To change a tap, the operator pushes up a sleeve on the chuck and the holder drops free; let go, and it locks again. Heights count from the centres of two 6 mm balls that hold the tool. Locked, the balls reach 20 mm from the axis; to release, they must move out by 1.5 mm. The chuck's body is 39.9 mm across, with a 43 mm foot whose upper face is at -3.5 mm. The foot ends at -28.5 mm, where the holder, up to 50 mm across, begins. A return spring, 43.2 mm outside, surrounds the body and bears above on a ring 45.2 mm across with its underside at +21 mm. That ring and a snap ring, 44.5 mm across when spread, go in from above. A stuck tap may pull on the holder with 100 N. Hands are oily, and 300 a year are needed.

Everything is round, so the sleeve is turned from 42CrMo4 tube. The balls press on it at two points and would dent soft steel; it is hardened and its land ground.

The 40 mm land reaches from -3.5 to +2.5 mm. It rests on the chuck's foot and holds the balls in. Below it the bore is 43.5 mm, which passes the foot and lets the balls out by 1.75 mm. Raised 7 mm, the land's lower edge is at +3.5 mm, clear of the 3 mm ball radius.

The land's top carries the spring in a 43.6 mm bore. At +14 mm this opens to 45.6 mm, so both rings pass in from above, and the step meets the spring's ring after exactly 7 mm.

The outside is 48 mm, which leaves 1.2 mm of wall at the top. Five grooves, 2.5 mm wide and 1 mm deep, give oily fingers a hold.

The part in CadQuery (millimetres):

```python
"""Chuck sleeve; the balls' centres lie at z = -138.5."""

import cadquery as cq

LEAD_IN = 0.5  # chamfer on the outer edges at both ends
CHUCK_BODY_D = 40
CHUCK_FOOT_D = 43
CHUCK_FOOT_Z = -142
SLEEVE_D, SLEEVE_Z, SLEEVE_LAND_Z, SLEEVE_LIFT, SLEEVE_GROOVES_Z = 48, (-165, -114), -136, 7, (-161, -155, -149, -143, -137)
CLIP_Z = -116
SEAT_D = 45.2
SEAT_T = 1.5
COIL_D = 43.2


def grooves(d, heights, width=2.5, depth=1):
    return [p for z in heights for p in ((d, z - width / 2), (d - 2 * depth, z - width / 2), (d - 2 * depth, z + width / 2), (d, z + width / 2))]


SEAT_Z = CLIP_Z - SEAT_T
SLEEVE_PROFILE = [
    (CHUCK_FOOT_D + 0.5, SLEEVE_Z[0]), (SLEEVE_D, SLEEVE_Z[0]), *grooves(SLEEVE_D, SLEEVE_GROOVES_Z), (SLEEVE_D, SLEEVE_Z[1]), (SEAT_D + 0.4, SLEEVE_Z[1]),
    (SEAT_D + 0.4, SEAT_Z - SLEEVE_LIFT), (COIL_D + 0.4, SEAT_Z - SLEEVE_LIFT), (COIL_D + 0.4, SLEEVE_LAND_Z), (CHUCK_BODY_D, SLEEVE_LAND_Z), (CHUCK_BODY_D, CHUCK_FOOT_Z), (CHUCK_FOOT_D + 0.5, CHUCK_FOOT_Z),
]

body = (
    cq.Workplane("XZ")
    .polyline([(d / 2, z) for d, z in SLEEVE_PROFILE])
    .close()
    .revolve(360, (0, 0), (0, 1))
)
body = body.faces("<Z or >Z").edges(cq.selectors.RadiusNthSelector(-1)).chamfer(LEAD_IN)
body = body.edges(cq.selectors.RadiusNthSelector(0)).edges("<Z").chamfer(0.8)

result = body
```
